Each wheel of the rover is steered from a T-shaped housing bolted to the side of the frame. This part closes the housing's frame side. It is clamped between a bearing block inside the housing and the frame's rail. Two corners are mirror images of the other two.

Measure x from the steering axis and height from the housing's bottom. The housing's top part runs from x = -116 to 82, between heights 40 and 104; its lower part runs from x = -47 to 47, from 0 to 40. The lower corner at x = -116 is bevelled by 12 mm. The top part's other corners are rounded to 4 mm, and the two at the very bottom to 1 mm.

M3 threads in the housing are at (73, 87), (-83, 90) and (-106, 86). Four M5 screws pass from block to rail at x = ±29, heights 20 and 50. Two 6 mm dowels cross at x = ±29, height 35. They take knocks of up to 1 kN at the wheel, and bend over whatever thickness lies between block and rail. Eight a year, for dry outdoor use.

The dowels bridge this plate, so every millimetre of thickness lengthens their lever. I use 1.9 mm 5052 aluminium: thin for the dowels, yet stiff enough to close a housing 198 mm long.

The plate follows the housing's outline, with the same bevel and corners. It is laser-cut, tumbled and powder coated.

It only fills the gap between block and rail; it does not locate them. The dowels therefore pass through 6.6 mm holes, with 0.3 mm all round, and load only the block and the rail. The M5 screws have 5.5 mm holes, and the three M3 screws 3.4 mm.

All holes are plain, with no countersinks or bends. Turned over, the same plate fits the mirrored corners, and one drawing serves all four.

The coat stays on in the clamped area. It can settle under the M5 screws, so their tightness should be checked after the first runs.

The model, in FreeCAD:

```python
"""Inner plate: x from the steering axis, y up from the ground. The housing's bottom lies at y = 253."""

import FreeCAD as App
import Part
from FreeCAD import Vector

SHEET = 1.9
CLEAR = {3: 3.4, 4: 4.5, 5: 5.5, 6: 6.6}  # clearance holes
RAIL_W, RAIL_H, RAIL_Z = 30, 60, 258  # 30 x 60 profile, slot 8
RAIL_MID = RAIL_Z + RAIL_H / 2
SLOT_Z = (RAIL_MID - RAIL_W / 2, RAIL_MID + RAIL_W / 2)
MODULE_IN, MODULE_OUT, MODULE_LOW = -116, 82, 47
MODULE_TOP, MODULE_STEP, MODULE_BOTTOM = 357, 293, 253
MODULE_R, MODULE_CHAMFER = 4, 12
INNER_SCREWS = [(73, 340), (-83, 343), (-106, 339)]
MOUNT_X = 29
DOWEL = (6, 16)


def prism(points, height):
    """A plate through points (x, y) or (x, y, corner radius)."""
    corners = [Vector(p[0], p[1], 0) for p in points]
    solid = Part.Face(Part.makePolygon(corners + corners[:1])).extrude(Vector(0, 0, height))
    for x, y, radius in (p for p in points if len(p) == 3):
        middle = Vector(x, y, height / 2)
        edges = [e for e in solid.Edges if e.CenterOfMass.distanceToPoint(middle) < 0.01]
        solid = solid.makeFillet(radius, edges)
    return solid


def holes(places, diameter, depth):
    """Cutters for plain holes that run up from z = 0."""
    return [Part.makeCylinder(diameter / 2, depth, Vector(x, y, 0)) for x, y in places]


MOUNT_SCREWS = [(a * MOUNT_X, z) for a in (1, -1) for z in SLOT_Z]
DOWELS = [(a * MOUNT_X, RAIL_MID) for a in (1, -1)]


def module_outline():
    """The module from the side."""
    left, right, low = MODULE_IN, MODULE_OUT, MODULE_LOW
    top, step, bottom = MODULE_TOP, MODULE_STEP, MODULE_BOTTOM
    bevel, radius = MODULE_CHAMFER, MODULE_R
    return [(left, top, radius), (left, step + bevel, radius), (left + bevel, step, radius), (-low, step), (-low, bottom, 1),
            (low, bottom, 1), (low, step), (right, step, radius), (right, top, radius)]


plate = prism(module_outline(), SHEET)
plate = plate.cut(holes(INNER_SCREWS, CLEAR[3], SHEET)
                  + holes(MOUNT_SCREWS, CLEAR[5], SHEET)
                  + holes(DOWELS, CLEAR[DOWEL[0]], SHEET))

result = plate
Part.show(result)
```
